- Purpose: holds the small rear wheel that stops a golf trolley going over backward.
- Datum: the front pivot bolt; z runs rearward, and the arm lies level.
- Bracket: two cheeks 21 mm apart, under a web that rises rearward at 11°. An M6 pivot bolt crosses them at z = 0, and a second M6 bolt at z = 66 runs in slots that allow 3° of swing.
- Wheel stem: 16 mm square steel tube, entering from behind as far as z = 51. The second bolt passes through it, and an upright M5 screw at z = 90 holds it.
- Return spring: 12 mm outside, upright at z = 34, pressing up against the bracket; it needs a foot and a guide.
- Front end: free, ahead of the pivot; mud must be kept out.
- Load: 300 N upward at the wheel, z = 208.
- Mud and rain; 3,000 a year.

The stem has to slide in and the arm has to swing between the cheeks. A 20 mm square tube with 1.8 mm wall does both: its 16.4 mm inside clears the stem by 0.2 mm a side, and its outside clears each cheek by 0.5 mm.

At the second bolt, 300 N × 142 mm gives 42.6 N m. Even if the arm took it without the stem, the stress would be about 62 MPa. The cross bolts pass through the side walls at mid-height, where bending stress is lowest. Nothing is welded to the arm, so 6061-T6 keeps its strength.

The spring stands on the tube's floor and comes out through a 13.5 mm hole in the top wall, which guides it. The hole ends 10 mm ahead of the stem. The section left there sees 22 N m, about 59 MPa.

The arm is sawn 134 mm long, from z = −33 to 101, drilled and powder coated. A bought ribbed plug for 20 mm square tube then closes the front end against mud.

The part in CadQuery (millimetres):

```python
"""Anti-tip arm. The pivot bolt crosses at the origin; z runs rearward and y down."""

import cadquery as cq

TIP_ARM = (20, 1.8)
TIP_ARM_SPAN = (-33, 101)
TIP_BOLT_Y = 66
TIP_STEM_SCREW_Y = 90
TIP_SPRING_Y = 34
TIP_SPRING = 12


def rounded(width, height, radius, span):
    return (
        cq.Workplane("XY", origin=(0, 0, span[0]))
        .rect(width, height)
        .extrude(span[1] - span[0])
        .edges("|Z")
        .fillet(radius)
    )


TIP_HOLE = 6.4

size, wall = TIP_ARM
inside = size - 2 * wall

piece = rounded(size, size, wall + 0.2, TIP_ARM_SPAN).cut(
    rounded(inside, inside, 0.2, TIP_ARM_SPAN)
)

pivot_and_bolt = (
    cq.Workplane("YZ")
    .pushPoints([(0, 0), (0, TIP_BOLT_Y)])
    .circle(TIP_HOLE / 2)
    .extrude(size, both=True)
)
stem_screw = (
    cq.Workplane("XZ")
    .center(0, TIP_STEM_SCREW_Y)
    .circle(5.5 / 2)
    .extrude(size, both=True)
)
spring_hole = (
    cq.Workplane("XZ", origin=(0, -size / 2, TIP_SPRING_Y))
    .circle((TIP_SPRING + 1.5) / 2)
    .extrude(-(wall + 1))
)  # guides the spring

result = piece.cut(pivot_and_bolt).cut(stem_screw).cut(spring_hole)
```
